Near the top of a camp chair's back, a diagonal brace pivots behind each upright. This part holds the pivot away from the sitter's back.

- It is fixed to a 20 mm round steel upright, whose axis is the datum.
- It presents a flat face 49.2 mm behind that axis for a 12 mm washer. The brace's mid-plane is 59 mm behind the axis.
- The pivot is an M6 screw driven from behind. Its thread is a bought press-in nut with an 8.7 mm spigot and an 11 mm body, 4 mm high.
- Cloth covers the upright, with a window 48 mm high round this part, from 33 mm below the pivot to 15 mm above it.
- Estimated load from the brace: 400 N across the chair.
- Outdoor use. Yearly need: 120,000.

A U of 2 mm S235 strip, 20 mm wide, gives a flat seat on two legs and leaves its inside open for the nut. I set the legs one above the other along the upright, so the cross load bends them on their 20 mm width. Together they have 2 × 2 × 20² / 6 = 267 mm³. The load acts 49 mm from the tube's surface, which gives 73 MPa, so mild steel is ample.

The U is 26 mm high along the upright and fits the cloth's window. Its legs are coped to the tube's 10 mm radius and reach round to 6.5 mm from the axis. This locates the bracket and gives the weld a long edge. The web has an 8.75 mm hole for the nut.

The inside bends have a radius of one thickness, which suits a progressive die. Welding comes before powder coating.

The part in OpenSCAD (millimetres):

```openscad
// Top bracket.

$fn = 96;

UPRIGHT_TUBE = [20, 1.4];
BRACE_TUBE = [25, 10, 1.5];
NUT_HOLE = 8.75;
WASHER = 1;
THICK_WASHER = 1.6;
PLAY = 0.2;
STAND = 2;
STAND_LENGTH = 26;
STAND_FOOT = 6.5;
LINK_BRACKET = 42;
LINK_LAYER = LINK_BRACKET + WASHER + BRACE_TUBE[1] / 2;
BRACE_LAYER = LINK_LAYER + WASHER + BRACE_TUBE[1];
CAP = [28, 30, 16];
TOP_BRACKET = BRACE_LAYER - CAP[2] / 2 - PLAY - THICK_WASHER;

eps = 0.01;

// A rectangle standing on y = 0, its two lower corners rounded.
module round_bottomed(width, depth, radius) {
    hull() {
        for (side = [-1, 1])
            translate([side * (width / 2 - radius), radius])
                circle(r = radius);
        translate([-width / 2, radius])
            square([width, depth - radius]);
    }
}

// A bent U: its web's outside on z = 0, its legs toward +z and apart along x.
module channel(width, depth, height, t, radius) {
    rotate([90, 0, 0])
        linear_extrude(height = height, center = true)
            difference() {
                round_bottomed(width, depth, radius + t);
                translate([0, t])
                    round_bottomed(width - 2 * t, depth - t + eps, radius);
            }
}

height = TOP_BRACKET;
d = NUT_HOLE;

module bracket() {
    difference() {
        channel(STAND_LENGTH, height - STAND_FOOT, UPRIGHT_TUBE[0], STAND, STAND);
        translate([0, 0, -eps])
            cylinder(d = d, h = STAND + 2 * eps);
    }
}

module upright() {
    translate([0, 0, height])
        rotate([0, 90, 0])
            cylinder(r = UPRIGHT_TUBE[0] / 2, h = 2 * STAND_LENGTH, center = true);
}

difference() {
    bracket();
    upright();
}
```
